At the rear of a robot's forearm, this gear drives a hollow shaft and also carries the bearings of a second shaft inside it. Zero is the rear face of the 65 × 90 × 17 mm tapered bearing that supports the gear. A 40-tooth pinion, module 1.5 and 20°, runs 105 mm off the axis, from 18 to 3 mm behind zero. The inner shaft's two 25 × 47 × 15 mm tapered bearings lie from 10 mm behind to 20 mm ahead, and need their preload set. The hollow shaft's 40.02 mm end starts 23.5 mm ahead, with a 12 × 6 mm key, and its shoulder is at 46.5 mm. A shim of about 0.5 mm against that shoulder sets the preload between the supporting bearing and a 45 × 68 × 15 mm tapered one on the hollow shaft, which starts 47 mm ahead. A housing round the gear's hub narrows to 62 mm from 41 to 47 mm ahead. Peak torque is 22 N m at 1,670 rpm, in grease. The maker can't grind teeth. Each robot has one, so 1,500 a year.

Two shafts and a gear must share one axis, so I put all their seats in a single piece of 16MnCr5. Separate rings would add their errors.

The pinion and 105 mm fix 100 teeth. They are 13 mm wide, inside the pinion's 15 mm, and each is thinned by 0.1 mm because hardening moves them and they stay unground. Bores and bearing seat are ground afterwards.

Ahead of the teeth, a 72 mm shoulder backs the bearing on its 65.02 mm seat. The hub then drops to 60 mm and passes the housing with 1 mm all round. It ends at 46 mm, which leaves 0.5 mm for the shim, and its last 3 mm are 50 mm across, to keep off the next bearing's cage.

Inside, a 47 mm bore takes both bearing cups, which stop against the step to the smaller bore. Behind them, 3.15 mm is left for a ground shim, then a circlip groove. The shim sets the preload.

The front bore is 39.98 mm, a press fit of 0.04 mm on the hollow shaft, with a broached keyway as well. The blank is forged with a flat back.

The part in build123d (millimetres):

```python
"""Roll wheel. z = 0 is its rear face, 19 mm behind the brief's zero, and z points ahead."""

import math
from collections import namedtuple
from build123d import *

Round = namedtuple("Round", "outside bore", defaults=[()])  # steps of (diameter, length) from z = 0
Teeth = namedtuple("Teeth", "module count start end thinned")
Key = namedtuple("Key", "width height length sunk room", defaults=[0.2])  # room: over its back, in the hub
Groove = namedtuple("Groove", "seat floor start width")  # two diameters, and where it lies along z
WAYS = {"+X": (1, 0, 0), "-X": (-1, 0, 0), "+Y": (0, 1, 0), "-Y": (0, -1, 0), "+Z": (0, 0, 1), "-Z": (0, 0, -1)}


def facing(way, x=0, y=0, z=0, turn=0):
    """A place whose z axis points that way."""
    return Plane((x, y, z), x_dir=WAYS["+Z" if "X" in way else "+X"], z_dir=WAYS[way]).location * Rot(0, 0, turn)


def polar(radius, angle):
    return radius * math.cos(math.radians(angle)), radius * math.sin(math.radians(angle))


TIGHT = 0.02
LEAD_IN = 0.5
STUB, SUN_BORE = 15, 75  # the seats of other gears in the robot
KEYS = {STUB: Key(5, 5, 14, 3), 19: Key(6, 6, 16, 3.5), 32: Key(10, 8, 22, 5),  # by shaft: DIN 6885-1
        17: Key(5, 3, 12, 1.9, 0.1), 40: Key(12, 6, 20, 3.9), SUN_BORE: Key(20, 8, 45, 5.4),  # DIN 6885-3, the low form
        25: Key(5, 3, 20, 1.9, 0.1)}  # for a hollow shaft, whose 3 mm wall takes no deeper key
SCREW_BORES = (6.6, 9, 14)  # in turned pieces; they are only drilled
PRESSURE_ANGLE = 20
FAST_THINNING = 0.1
WHEEL_TEETH = {"roll": Teeth(1.5, 100, 2, 15, FAST_THINNING), "bend": Teeth(1.5, 100, 0, 13, FAST_THINNING), "twist": Teeth(1.5, 62, 2, 15, FAST_THINNING)}
WHEEL = {"roll": Round([(60, 2), (153, 13), (72, 4), (65 + TIGHT, 17), (60, 26), (50, 3)], [(47, 39), (40 - TIGHT, 26)]),
         "bend": Round([(153, 13), (34, 8)], [(25 - TIGHT, 21)]), "twist": Round([(22, 2), (96, 13)], [(17 - TIGHT, 15)])}
CUP_GROOVE = Groove(47, 49.5, 4, 1.85)


def spun(points, radius=0):
    """A solid of revolution about z through (radius, z), its free corners rounded."""
    face = Face(Wire.make_polygon([(r, 0, z) for r, z in points]))
    if radius:
        ends = (points[0][1], points[-1][1]) if len(points) > 6 else ()
        face = face.fillet_2d(radius, [v for v in face.vertices() if v.X > 0 and round(v.Z, 3) not in ends])
    return Solid.revolve(face, 360, Axis.Z)


def contour(steps, sign, chamfer=LEAD_IN, sharp=()):
    """(radius, z) along a row of steps, outside (sign 1) or inside (-1), with a lead-in on each edge."""
    points, z = [], 0
    for k, (d, length) in enumerate(steps):
        for end, other, way in ((z, k - 1, 1), (z + length, k + 1, -1)):
            rise = sign * (d - steps[other][0]) / 2 if 0 <= other < len(steps) else 2 * chamfer
            edge = [(d / 2 - sign * chamfer, end), (d / 2, end + way * chamfer)] if d and chamfer and rise >= 1.5 * chamfer and length > 2 * chamfer and d not in sharp else [(d / 2, end)]
            points += edge[::way]
        z += length
    return points


def turned(piece, chamfer=LEAD_IN):
    """The outer and the inner contour of a turned piece."""
    return contour(piece.outside, 1, chamfer), contour(piece.bore or [(0, length_of(piece))], -1, chamfer, SCREW_BORES)


def length_of(piece):
    return sum(length for _, length in piece.outside)


def half_section(outer, inner):
    with BuildSketch(Plane.XZ, mode=Mode.PRIVATE) as sketch:
        Polygon(*outer, *inner[::-1], align=None)
    return sketch.sketch


def half_tooth(module, count, radius, thinned):
    """Half the angle, in degrees, that an involute tooth takes at a radius."""
    pitch, pressure = module * count / 2, math.radians(PRESSURE_ANGLE)
    there = math.acos(min(1, pitch * math.cos(pressure) / radius))
    return math.degrees((math.pi / 2 * module - thinned) / (2 * pitch) + math.tan(pressure) - pressure - math.tan(there) + there)


def cut_teeth(teeth):
    pitch = teeth.module * teeth.count / 2
    root, tip = pitch - 1.25 * teeth.module, pitch + 1.1 * teeth.module
    first = max(root, pitch * math.cos(math.radians(PRESSURE_ANGLE)))
    radii = [first + (tip - first) * share for share in (0, 0.1, 0.35, 0.65, 1)]
    gap = lambda r, side: polar(r, 180 / teeth.count + side * (180 / teeth.count - half_tooth(teeth.module, teeth.count, r, teeth.thinned)))
    with BuildSketch(Plane.XY.offset(teeth.start), mode=Mode.PRIVATE) as sketch:
        with BuildLine():
            for side in (1, -1):
                Spline(*[gap(r, side) for r in radii])
                if first > root:
                    Line(gap(root, side), gap(first, side))
            Line(gap(root, 1), gap(root, -1))
            ThreePointArc(gap(tip, 1), gap(tip, 0), gap(tip, -1))
        make_face()
    cutter = Solid.extrude(sketch.sketch.face(), (0, 0, teeth.end - teeth.start))
    with PolarLocations(0, teeth.count):
        add(cutter, mode=Mode.SUBTRACT)


def key_for(d):
    return KEYS[round(d)]


def keyway_top(d):
    return round(d / 2 - key_for(d).sunk + key_for(d).height + 0.2, 2)


def broach(d):
    Box(keyway_top(d), key_for(d).width, 400, align=(Align.MIN, Align.CENTER, Align.CENTER), mode=Mode.SUBTRACT)


def key_at(d, middle):
    return facing("+X", d / 2 - key_for(d).sunk, 0, middle)


def key_outline(key, play=0):
    with BuildSketch(mode=Mode.PRIVATE) as sketch:
        SlotOverall(key.length - play, key.width - play)
    return sketch.face()


def key_seats(seats):
    for d, middle in seats:
        extrude(key_at(d, middle) * key_outline(key_for(d)), key_for(d).height, mode=Mode.SUBTRACT)


def cut_groove(groove):
    edge, end = groove.seat + math.copysign(1, groove.seat - groove.floor), groove.start + groove.width
    add(spun([(edge / 2, groove.start), (groove.floor / 2, groove.start), (groove.floor / 2, end), (edge / 2, end)]), mode=Mode.SUBTRACT)


axis = "roll"
blank = WHEEL[axis]
teeth = WHEEL_TEETH[axis]
bore = WHEEL[axis].bore[-1][0]
shank = ()
groove = CUP_GROOVE if axis == "roll" else None

with BuildPart() as wheel:
    revolve(half_section(*turned(blank)))
    cut_teeth(teeth)
    if bore:
        broach(bore)
    if groove:
        cut_groove(groove)
    key_seats(shank)

result = wheel.part
```
